This ring clamps the air cap to the head of a spray gun and is tightened by fingers alone. Slackened, it lets the cap be turned.

Take the head's front face as zero, forward positive. The head has a male M30 × 1 thread from 0 back to -5 mm, then a 28.6 mm relief as far as a shoulder at -6.5 mm. The cap's skirt is 27 mm in diameter. A wire ring on the skirt, 28.2 mm outside, is centred at +2.5 mm. In front of it lies a PTFE washer, 28.9 mm outside and 0.8 mm thick, from +3.1 to +3.9 mm; the clamp must push on this washer. The cap widens to 29.6 mm at +7 mm and has horns 36 mm across, so the ring goes on from behind before the wire is fitted.

Air at 5 bar pushes the cap forward with about 330 N. Expect paint and thinner. Yearly need: 30,000.

The horns rule out fitting from the front, so the ring has an inward lip at its front and is open behind. It is turned from 6061-T6 tube, fluted on a mill and anodised.

The lip is 1.6 mm thick with a 27.1 mm bore, 0.05 mm clear of the skirt on each side. Behind it a 29 mm seat holds the washer, then a 30.2 mm relief gives the wire room and ends the thread. The thread runs back to 0.5 mm short of the head's shoulder, so the ring tightens on the cap and never on the body. About 4 mm of full thread carries the 330 N at under 2 MPa.

For grip there are 18 shallow flutes in the 33.6 mm outside. They are only 0.55 mm deep, which leaves 1.15 mm of wall over the relief. They stop 2 mm short of the rear edge.

CAD program (FreeCAD, mm):

```python
"""Cap ring. Z is the ring's axis and points backward; the head's front face is at z = -21.5."""

import FreeCAD as App
import Part
from FreeCAD import Vector

M30 = (30, 1)
CAP_D = 27
WIRE_D = 1.2
WIRE_X = -24
RING_D, RING_FRONT, RING_BACK = 33.6, -27, -15.5
FLUTES, FLUTE_D, FLUTE_DEPTH, FLUTE_LENGTH = 18, 20, 0.55, 9.5
FLUTE_R = (RING_D + FLUTE_D) / 2 - FLUTE_DEPTH
SLIP = 0.8
RING_RELIEF_D, RING_RELIEF = M30[0] + 0.2, (WIRE_X - WIRE_D / 2, -22)
RING_BORE, RING_SEAT_D, RING_LIP = CAP_D + 0.1, M30[0] - M30[1], RING_RELIEF[0] - SLIP


def turned(*corners):
    """A solid round Z through corners (diameter, z)."""
    points = [Vector(d / 2, 0, z) for d, z in corners]
    profile = Part.Face(Part.makePolygon(points + points[:1]))
    return profile.revolve(Vector(0, 0, 0), Vector(0, 0, 1), 360)


ring = turned(
    (RING_D - 3, RING_FRONT),
    (RING_D, RING_FRONT + 1.5),
    (RING_D, RING_BACK - 0.5),
    (RING_D - 1, RING_BACK),
    (M30[0], RING_BACK),
    (M30[0], RING_RELIEF[1]),
    (RING_RELIEF_D, RING_RELIEF[1]),
    (RING_RELIEF_D, RING_RELIEF[0]),
    (RING_SEAT_D, RING_RELIEF[0]),
    (RING_SEAT_D, RING_LIP),
    (RING_BORE, RING_LIP),
    (RING_BORE, RING_FRONT + 0.2),
    (RING_BORE + 0.4, RING_FRONT),
)

flute = Part.makeCylinder(FLUTE_D / 2, FLUTE_LENGTH, Vector(FLUTE_R, 0, RING_FRONT))
for i in range(FLUTES):
    ring = ring.cut(flute.rotated(Vector(0, 0, 0), Vector(0, 0, 1), i * 360 / FLUTES))

result = ring
Part.show(result)
```
